A needle thrust bearing in a hydraulic motor needs a hard track to run on, and this ring provides it.

- Needles run on its rear face between 19 and 29 mm diameter and press forwards with up to 4 kN, at up to 500 rpm.
- In front, the cover has a 32 mm seat, 2 mm deep. Most of its floor is taken by a shaft seal's bore, 28.5 mm across at the mouth, so support is left only outside that.
- Behind the cover, the housing's bore is also 32 mm, but it starts with a step 36 mm across and 1.15 mm deep, where an O-ring lies round this ring. Nothing else centres the two on each other.
- A 17 mm shaft passes through without touching.
- From the seat's floor to the needles there is 6.5 mm, held within 0.02 either way, because it sets the shaft's end float.

It runs in hydraulic oil. Yearly need: 5,000.

The needles press almost wholly inside the ring's support, so it works as a bridge over the seal's bore. A thin standard washer would dish there and load the needles at one end. This ring fills the whole 6.5 mm.

Its outside is 31.97 mm, 0.03 under both bores. With 2 mm in the cover and the last 3.35 mm in the housing's bore, past the O-ring's step, it lines them up like a dowel. The 17.5 mm bore clears the shaft by 0.25 mm all round.

It is 100Cr6, turned, hardened and ground. Rolling needles need that hardness, and grinding holds the thickness to ±0.02. All edges have 0.3 mm chamfers, so the ring enters its seats without scraping them.

The model, in build123d:

```python
"""Bearing race. Sits in the front cover and in the housing's bore, and so centres the cover"""

from build123d import *

SEAM = 0.3  # chamfer at every joint
PLAY = 0.03  # race in its bores, on the diameter
BORE_D = 32
SHAFT_HOLE_D = 17.5
RACE_H = 6.5
ON = (Align.CENTER, Align.CENTER, Align.MIN)
bore = SHAFT_HOLE_D
outside = BORE_D - PLAY
height = RACE_H
edge = SEAM

with BuildPart() as ring:
    Cylinder(outside / 2, height, align=ON)
    Hole(bore / 2)
    chamfer(ring.edges().filter_by(GeomType.CIRCLE), edge)

result = ring.part
```
